The hollow foot of a floor-mounted robot arm is open underneath. This part closes it, so that nothing gets at the wiring inside.
- The foot's sole has a round recess, 139 mm across and 6.5 mm deep, with a 104 mm hole beyond it.
- A pocket for an earth terminal opens into the recess and reaches 66 mm from the centre; it must be covered.
- Four M4 threads, 11.5 mm deep, lie at 60 mm radius, at 45° and every 90° from there.
- The foot stands flat on a steel plinth, so nothing may come below the sole.
- It carries only the light push of the cables, in a dry hall.
- 800 a year.

Nothing may stand below the sole, so both the part and its screw heads have to disappear into the recess. A flat disc does that. I laser-cut it from 6 mm S235, which leaves 0.5 mm between its face and the plinth.

At 138 mm across it has 0.5 mm of play all round. It still overlaps the earth pocket by 3 mm and rests on a 17 mm wide ring round the 104 mm hole.

The four holes are 4.5 mm, countersunk to 9 mm at 90° on the drill after cutting. The countersink is 2.25 mm deep, so 3.75 mm of straight steel remains under each head. An M4 × 16 screw then reaches 10 mm into the thread. Zinc plating is enough protection in a dry hall.

CAD program (CadQuery, mm):

```python
"""Bottom plate."""

import math
import cadquery as cq


def polar(radius, angle, centre=(0, 0)):
    return centre[0] + radius * math.cos(math.radians(angle)), centre[1] + radius * math.sin(math.radians(angle))


def ring(radius, count, start=0, centre=(0, 0)):
    return [polar(radius, start + 360 * k / count, centre) for k in range(count)]


CLEAR = {3: 3.4, 4: 4.5, 5: 5.5, 6: 6.6, 8: 9, 10: 11}
SUNK = {3: 6.75, 4: 9, 8: 18}  # countersinks for ISO 10642
BOTTOM_PLATE_D = 138
BOTTOM_PLATE = 6
BOTTOM_HOLES = ring(60, 4, 45)

plate = (
    cq.Workplane("XY")
    .circle(BOTTOM_PLATE_D / 2)
    .extrude(BOTTOM_PLATE)
    .faces("<Z")
    .workplane(origin=(0, 0, 0))
    .pushPoints(BOTTOM_HOLES)
    .cskHole(CLEAR[4], SUNK[4], 90)
)

result = plate
```
